A toothed belt turns a hollow shaft in a robot's arm. Design the pulley on that shaft.

Measured along the shaft from the inner face of its ball bearing:
- Shaft 30 mm, with a 3 × 3 × 8 mm key standing 1.2 mm proud.
- The bearing (30 × 42 × 7) starts at 0. Only its inner ring, 34 mm outside, may be touched; the outer ring begins at 38 mm. The seal between them lies 0.3 mm below their faces.
- A retaining ring on the shaft bears on the pulley at 25.5 mm.
- Belt: HTD 5M, 12 mm wide, running from 12.5 to 24.5 mm. The ratio needs 32 teeth. The motor's pulley stops the belt from wandering away from the bearing, but not toward it.
- Up to 4 N m and 3,600 rpm, reversing often.
- It goes in through an opening 58 mm high.

400 a year, in a dry room at 5 to 55 °C.

Thirty-two teeth at 5 mm pitch give a 49.8 mm outside diameter. I turn the pulley from 7075-T6, which keeps its inertia low for the constant reversing and is hard enough for the tooth flanks. The keyway is broached and the belt grooves are milled. Sharp edges where the grooves meet the outside diameter would cut into the roots of the belt's teeth, so both edges of every groove are rounded to 0.4 mm.

The toothed part is 14 mm wide, 1 mm more than the belt on each side. A single flange, 54 mm across and 1.5 mm thick, stands on the bearing side, where nothing else guides the belt. It is turned in one piece with the pulley and still passes the 58 mm opening.

From there a 36 mm hub reaches the bearing. It covers the inner ring, stays clear of the outer one and passes the seal with 0.3 mm to spare. With the hub the pulley is 25.5 mm long, so the retaining ring holds it against the bearing without a spacer. At 4 N m the key carries 267 N. Its ends are round, so 5 × 1.2 mm of flat flank takes this, at about 44 MPa, which 7075 stands easily.

The model, in CadQuery:

```python
"""A4 shaft pulley. z runs along the shaft toward the bearing, whose face is at z = 60; the retaining ring bears at z = 34.5."""

import math
import cadquery as cq


def polar(radius, angle):
    return radius * math.cos(math.radians(angle)), radius * math.sin(math.radians(angle))


KEY_SIDE, KEY_DEPTH = 3, 1.8  # key's side, depth of its seat
BEARING_WIDE = 7  # 6806
SPIRAL_RING = 1.5  # without eyes, where a ring lies against a bearing's face
BELT_PITCH = 5
BELT_LAND = 0.57


def pulley_d(teeth):
    return round(teeth * BELT_PITCH / math.pi - 2 * BELT_LAND, 2)


A4_BELT_WIDE = 12
A5_BELT_WIDE = 9
A4_BEARING_X = 60
A4_JOURNAL = 30
PULLEY_FACE, PULLEY_FLANGE, GROOVE_D, GROOVE_DEEP = A5_BELT_WIDE + 2, 1.5, 3.2, 2.2
GROOVE_EDGE = 0.4  # radius of a belt groove's edges, which would cut the roots of the belt's teeth if sharp
A5_PULLEY_X = 13
CUP_BEARING = A5_PULLEY_X + PULLEY_FACE + 2  # the A5 pulley runs on the A4 shaft's tail
A4_PULLEY_X = CUP_BEARING + BEARING_WIDE + SPIRAL_RING
A4_PULLEY_END = A4_PULLEY_X + A4_BELT_WIDE + 2
A4_TEETH = 32
FLANGE_D, HUB_D = 54, 36
EDGE = 0.3


def belt_groove(teeth):
    """The section of an HTD 5M groove that opens along x, with both its edges rounded."""
    r, half = pulley_d(teeth) / 2, GROOVE_D / 2
    root, out = r - GROOVE_DEEP + half, r + 0.002 - GROOVE_EDGE  # centres of the floor and, from the axis, of the roundings, which end just outside the blank for a clean cut
    a = math.degrees(math.asin((half + GROOVE_EDGE) / out))
    (x, y), (u, v) = polar(out, a), polar(GROOVE_EDGE, 45 - a / 2)
    return (
        cq.Workplane("XY", origin=(0, 0, A4_PULLEY_X))
        .moveTo(root, half)
        .threePointArc((r - GROOVE_DEEP, 0), (root, -half))
        .lineTo(x, -half)
        .threePointArc((x + u, v - y), polar(out + GROOVE_EDGE, -a))
        .lineTo(*polar(r + 1, -a))
        .lineTo(*polar(r + 1, a))
        .lineTo(*polar(out + GROOVE_EDGE, a))
        .threePointArc((x + u, y - v), (x, half))
        .close()
    )


rim, flange, hub, bore = pulley_d(A4_TEETH) / 2, FLANGE_D / 2, HUB_D / 2, A4_JOURNAL / 2
flange_end = A4_PULLEY_END + PULLEY_FLANGE

wheel = (
    cq.Workplane("XZ")
    .polyline([
        (bore + EDGE, A4_PULLEY_X),
        (rim - EDGE, A4_PULLEY_X),
        (rim, A4_PULLEY_X + EDGE),
        (rim, A4_PULLEY_END),
        (flange - EDGE, A4_PULLEY_END),
        (flange, A4_PULLEY_END + EDGE),
        (flange, flange_end - EDGE),
        (flange - EDGE, flange_end),
        (hub, flange_end),
        (hub, A4_BEARING_X - EDGE),
        (hub - EDGE, A4_BEARING_X),
        (bore + EDGE, A4_BEARING_X),
        (bore, A4_BEARING_X - EDGE),
        (bore, A4_PULLEY_X + EDGE),
    ])
    .close()
    .revolve(360, (0, 0, 0), (0, 1, 0))
)

groove = belt_groove(A4_TEETH).extrude(A4_PULLEY_END - A4_PULLEY_X).val()
grooves = cq.Workplane("XY").polarArray(0, 0, 360, A4_TEETH).eachpoint(lambda loc: groove.moved(loc))
wheel = wheel.cut(grooves)

keyway_reach = A4_JOURNAL / 2 + KEY_SIDE - KEY_DEPTH + 0.2
keyway = cq.Workplane("XY", origin=(0, 0, A4_PULLEY_X)).box(
    keyway_reach, KEY_SIDE, A4_BEARING_X - A4_PULLEY_X, centered=(False, True, False)
)

result = wheel.cut(keyway)
```
